Sliding 20 mm forward, this tube turns a cannon's spray into a jet. Datum: barrel axis z, nozzle mouth at z 220; positions are with the tube back.

- Nozzle body: 53.5 mm; 6 mm wide guide bands, 53.95 mm, at z 139 and 215; O-rings of 2 mm cord at z 133 and 209.3. All stay still and must stay covered
- Water leaves the mouth at radius 25 as a 45° sheet; it must pass freely with the tube back, and meet a straight wall with it forward
- Union nut behind, up to z 106
- Two guide pins, M8 × 1, at ±x, z 182, reaching into slots in the body
- Actuator arm on +y: seat at 37, M5 at z 143 and 156; up to 500 N at y 77
- Barrel cover on ±x: seats at 37, M5 at z 139 and 205
- Wet; 1,200 a year

It slides on bands and rings, so it has one straight 54 mm bore, turned from 6061 tube to keep the moving mass low. Bare, it would pit in the wet and wear under the bands and rings, so I have it hard anodised, 25 µm thick, with the threads masked. Half of that thickness grows out of the metal, so the bore is turned to 54.025 mm and ends at 54. Turned to 54, it would lose half of the bands' 0.05 mm of play.

It runs from z 109, 3 mm clear of the nut, to z 227. At full stroke its rear end stands at z 129, still behind the first O-ring. The mouth flares at 45° over the last 8 mm. Back, the flare lies behind the water sheet and leaves it free; forward, the straight bore stands in the sheet's way and turns it ahead.

The outside is 75 mm, with three shallow flats at 37 mm as seats. That leaves a 10 mm wall. Most of the M5 holes pass over bands or O-rings, so I make them all blind, 8.7 mm deep, with 1.3 mm of floor. The guide pins' holes go through, but travel only between the seals, from z 177.5 to 206.5 with their rounded edges. Assembly is the exception: the tube goes on over the mouth, so these holes cross the front O-ring once, and it bulges about 0.3 mm into them. Sharp inner edges could cut it there, so they have a smooth 0.5 mm round, deeper than the bulge.

The actuator's off-centre push, 500 N × 77 mm, becomes about 507 N on each band, 76 mm apart.

The model, in CadQuery:

```python
"""Sleeve."""

import cadquery as cq

NOZZLE_D = 54  # the finished bore; it is turned to 54.025, before 25 µm of hard anodising
SLEEVE_D, SLEEVE_FOOT, SLEEVE_END, SLEEVE_FLARE, SLEEVE_FLAT = 75, 109, 227, 8, 37
GUIDE_Z = 182
GUIDE_THREAD = 8
GUIDE_ROUND = 0.5  # on the inner edges of the guide pins' holes, which cross the front O-ring at assembly
BRACKET_SCREWS = (143, 156)
COVER_SCREWS = (139, 205)

SLEEVE = [
    (NOZZLE_D / 2, SLEEVE_FOOT + 1),
    (NOZZLE_D / 2 + 1, SLEEVE_FOOT),
    (SLEEVE_D / 2 - 0.5, SLEEVE_FOOT),
    (SLEEVE_D / 2, SLEEVE_FOOT + 0.5),
    (SLEEVE_D / 2, SLEEVE_END - 0.5),
    (SLEEVE_D / 2 - 0.5, SLEEVE_END),
    (NOZZLE_D / 2 + SLEEVE_FLARE, SLEEVE_END),
    (NOZZLE_D / 2, SLEEVE_END - SLEEVE_FLARE),
]
SLEEVE_WALL = SLEEVE_FLAT - NOZZLE_D / 2


def flat(way):
    """The flat that looks along way, with its local x along the sleeve."""
    origin = tuple(SLEEVE_FLAT * w for w in way)
    return cq.Workplane(cq.Plane(origin=origin, xDir=(0, 0, 1), normal=way))


sleeve = (
    cq.Workplane("XZ")
    .polyline(SLEEVE)
    .close()
    .revolve(360, (0, 0), (0, 1))
    .rotate((0, 0, 0), (0, 0, 1), 45)  # keeps the bore's seam off the rounded holes
)

# The flats, on three sides
sleeve = sleeve.intersect(
    cq.Workplane("XY", origin=(0, SLEEVE_FLAT, SLEEVE_FOOT - 5)).box(
        2 * SLEEVE_FLAT, 2 * SLEEVE_D, SLEEVE_END - SLEEVE_FOOT + 10, centered=(True, False, False)
    ).translate((0, -2 * SLEEVE_D, 0))
)

# The screws' holes are blind, since they pass over bands and O-rings.
for way, screws in (((1, 0, 0), COVER_SCREWS), ((-1, 0, 0), COVER_SCREWS), ((0, 1, 0), BRACKET_SCREWS)):
    sleeve = (
        sleeve.copyWorkplane(flat(way))
        .pushPoints([(z, 0) for z in screws])
        .cboreHole(4.2, 5, 7.3, 8.7)
    )

for way in ((1, 0, 0), (-1, 0, 0)):
    sleeve = (
        sleeve.copyWorkplane(flat(way))
        .pushPoints([(GUIDE_Z, 0)])
        .hole(GUIDE_THREAD, SLEEVE_WALL + 0.5)
    )

sleeve = (
    sleeve.edges()
    .filter(lambda e: abs(e.Center().x) < NOZZLE_D / 2 + 1 and abs(e.Center().z - GUIDE_Z) < GUIDE_THREAD)
    .fillet(GUIDE_ROUND)
)

result = sleeve
```
